- Job: stop the front of a wooden drill handle from splitting when a knurled 12 mm tang is driven into its 11.9 mm hole.
- The wood it surrounds is a tenon 20.7 mm across and 28 mm long, with a shoulder 27 mm across behind it.
- In front sits the frame's round shoulder, 21.5 mm across. The part must stay trapped between the two shoulders.
- It goes on from the front, before the tang is driven.
- Bare hands touch it, and the outline should run on smoothly into the handle.
- Dry workshop; 400 a year.

Driving the tang spreads a wooden wall only 4.4 mm thick, so the ring round it has to be stiff and already tight. I bore it 20.5 mm, which is 0.2 mm tight on the tenon. That bore is also smaller than the frame's 21.5 mm shoulder, so the ferrule can't creep off forward.

It is 28 mm long and covers the whole tenon. The outside grows from 24 mm in front to 27 mm behind, in a slight curve that meets the handle flush. The wall is thinnest at the front, 1.75 mm.

The rear end of the bore has a lead-in, 0.5 mm deep over 1 mm, so that it starts on the tenon without shaving it. S235 tube is strong enough and leaves little to bore out. The ferrule is turned, polished and oiled.

The part in CadQuery (millimetres):

```python
"""Ferrule."""

import cadquery as cq

EDGE = 0.5  # depth of the lead-in at the rear end of the bore
FERRULE_LENGTH, FERRULE_FRONT_D, FERRULE_BACK_D = 28, 24, 27
TENON_D = 20.5  # the bore, tight on the 20.7 mm tenon; less than the frame's 21.5 mm shoulder, so the ferrule stays between that and the handle's


def outline(corners):
    """A closed outline through corners (u, v) or (u, v, rounding)."""
    points = [c[:2] for c in corners]
    sketch = cq.Sketch().polygon(points + points[:1])
    for u, v, rounding in [c for c in corners if len(c) == 3]:
        sketch = sketch.reset().vertices(cq.selectors.NearestToPointSelector((u, v, 0))).fillet(rounding)
    return sketch.reset()


bore, back = TENON_D / 2, FERRULE_BACK_D / 2
profile = outline([(bore, 0), (FERRULE_FRONT_D / 2, 0, 0.2), (back - 0.3, FERRULE_LENGTH / 2, 200), (back, FERRULE_LENGTH, 0.3),
                   (bore + EDGE, FERRULE_LENGTH), (bore, FERRULE_LENGTH - 1)])
ferrule = cq.Workplane("XZ").placeSketch(profile).revolve(360, (0, 0, 0), (0, 1, 0))

result = ferrule
```
